Three button cells lie in a row in a toy's battery bay, and a contact at each end must press on the row and carry up to 0.12 A to a soldered 0.4 mm wire; the yearly need is 400,000. Measured from the corner of bay floor and end wall, the row's end is 0.8 mm off the wall, a slot 2 mm wide and 0.25 mm across passes through the 1.2 mm floor against the wall, and a niche 2.9 mm wide opens in the wall from 7.7 mm up, reaching its full depth of 1.9 mm at 11.2 mm. Cells are pushed in toward the floor from the open side at 11.9 mm, many times over, by people who do not look where the edge of a contact is.

In a gap of 0.8 mm only a thin leaf can spring, so the contact is stamped from 0.15 mm spring steel and nickel plated against corrosion.

A tag 1.9 mm wide goes through the floor. Its barbs spread to 2.3 mm and bite the sides of the 2 mm slot, so it cannot draw out. A 1 mm hole near its end takes the wire.

The leaf leaves its root at 8.5° and narrows from 5 to 2.4 mm toward the crest, which spreads the bending along it instead of at the root. It is drawn bent as the cells hold it, but upright in its slot; in place it leans back 2.6°, which brings the crest from 1.1 to 0.8 mm off the wall. It must be formed 7° steeper than drawn, at 15.5°, and the crest and tip turn with it: unloaded, the crest then stands 0.8 mm higher, and this alone gives a pressure of 1.5 to 2 N.

Beyond the crest the tip leans back at 32° for 4 mm and ends inside the niche. A cell coming in meets only this ramp, never the edge, as long as the contact leans back in its slot. With the cells out the barbs alone would not surely keep it so: if it stood upright, the tip's edge would be 0.23 mm out of the wall, whose 0.7° of draft sets it back 0.14 mm at that height, and a cell slid in along the wall could catch it. So the fitting has one more step: once the wire is soldered, a block as long as the three cells holds the leaf back as they do, and a drop of glue under the floor fixes the tag. With the tip at 29° the edge would then be only 0.04 mm inside, and 1° of error in forming the leaf moves it 0.19 mm. At 32° the edge is 0.25 mm inside. With the cells in, the tip as drawn clears the bottom of the niche by 0.10 mm, but a leaf that bends along its length turns its crest by about 10°, not 7°, and this takes the tip 0.2 mm deeper. So it touches the bottom and springs there, which adds about 0.7 N to the pressure.

CAD program (CadQuery, mm):

```python
"""Contact, bent as the cells hold it, but before it is leaned back and glued in its slot. z = 0 lies on the bay's end wall and y = 0 on its floor; the tag passes through the floor, and the leaf narrows toward its crest."""

import math
import cadquery as cq

WALL = 1.2
PLAY = 0.1
CELL_H = 5.4
BAY_HALF = 8.9
CONTACT_T = 0.15
CONTACT_W = 5
CONTACT_TIP_W = 2.4
CONTACT_R = 1
CONTACT_ROOT = 1
CONTACT_TIP = 4
TAG_W = 2
TAG_L = 3.6
CONTACT_RISE = 8.5
CONTACT_FALL = 32  # keeps the tip's edge in the niche with no cells in
CONTACT_LEAN = math.degrees(math.atan(PLAY / (CONTACT_ROOT + WALL)))  # it is glued cocked in its slot, as the cells press it
TAG_EDGE = [(TAG_W / 2 - 0.05, 0), (TAG_W / 2 - 0.05, -0.4), (TAG_W / 2 + 0.15, -0.4), (TAG_W / 2 - 0.05, -1), (TAG_W / 2 - 0.05, -TAG_L)]  # with its barb


def contact_leaf():
    """Length of the leaf's straight part, so that its crest just meets the cells."""
    rise, lift = math.radians(CONTACT_RISE - CONTACT_LEAN), BAY_HALF - 1.5 * CELL_H - CONTACT_T
    return (lift - (2 * CONTACT_R + CONTACT_T) * (1 - math.cos(rise))) / math.sin(rise)


def around(centre, radius, angle):
    """The (y, z) point at the radius from the centre, the angle leaning from +z toward +y. A negative radius is below the centre."""
    a = math.radians(angle)
    return (centre[0] + radius * math.sin(a), centre[1] + radius * math.cos(a))


middle = CONTACT_R + CONTACT_T / 2
outer = CONTACT_R + CONTACT_T

# centres of the two bends, and the ends of the leaf's straight part between them
knee = (CONTACT_ROOT, outer)
leaf_start = around(knee, -middle, -CONTACT_RISE)
leaf_end = around(leaf_start, contact_leaf(), 90 - CONTACT_RISE)
crest = around(leaf_end, -middle, -CONTACT_RISE)
crest_mid = (CONTACT_FALL - CONTACT_RISE) / 2

strip = (
    cq.Workplane("YZ")
    .moveTo(0, CONTACT_T)
    .lineTo(CONTACT_ROOT, CONTACT_T)
    .threePointArc(around(knee, -CONTACT_R, -CONTACT_RISE / 2), around(knee, -CONTACT_R, -CONTACT_RISE))
    .lineTo(*around(crest, outer, -CONTACT_RISE))
    .threePointArc(around(crest, outer, crest_mid), around(crest, outer, CONTACT_FALL))
    .polarLine(CONTACT_TIP, -CONTACT_FALL)
    .polarLine(CONTACT_T, -CONTACT_FALL - 90)
    .polarLine(CONTACT_TIP, 180 - CONTACT_FALL)
    .threePointArc(around(crest, CONTACT_R, crest_mid), around(crest, CONTACT_R, -CONTACT_RISE))
    .lineTo(*around(knee, -outer, -CONTACT_RISE))
    .threePointArc(around(knee, -outer, -CONTACT_RISE / 2), (CONTACT_ROOT, 0))
    .lineTo(0, 0)
    .close()
    .extrude(CONTACT_W / 2, both=True)
)

flank = [(CONTACT_W / 2, 0), (CONTACT_W / 2, leaf_start[0]), (CONTACT_TIP_W / 2, leaf_end[0]), (CONTACT_TIP_W / 2, 20)]
width = cq.Workplane("XY").polyline(flank + [(-x, y) for x, y in flank[::-1]]).close().extrude(3, both=True)

tag = (
    cq.Workplane("XY")
    .polyline(TAG_EDGE[::-1] + [(-x, y) for x, y in TAG_EDGE])
    .close()
    .moveTo(0, 1 - TAG_L)
    .circle(0.5)
    .extrude(CONTACT_T)
)

result = strip.intersect(width).union(tag)
```
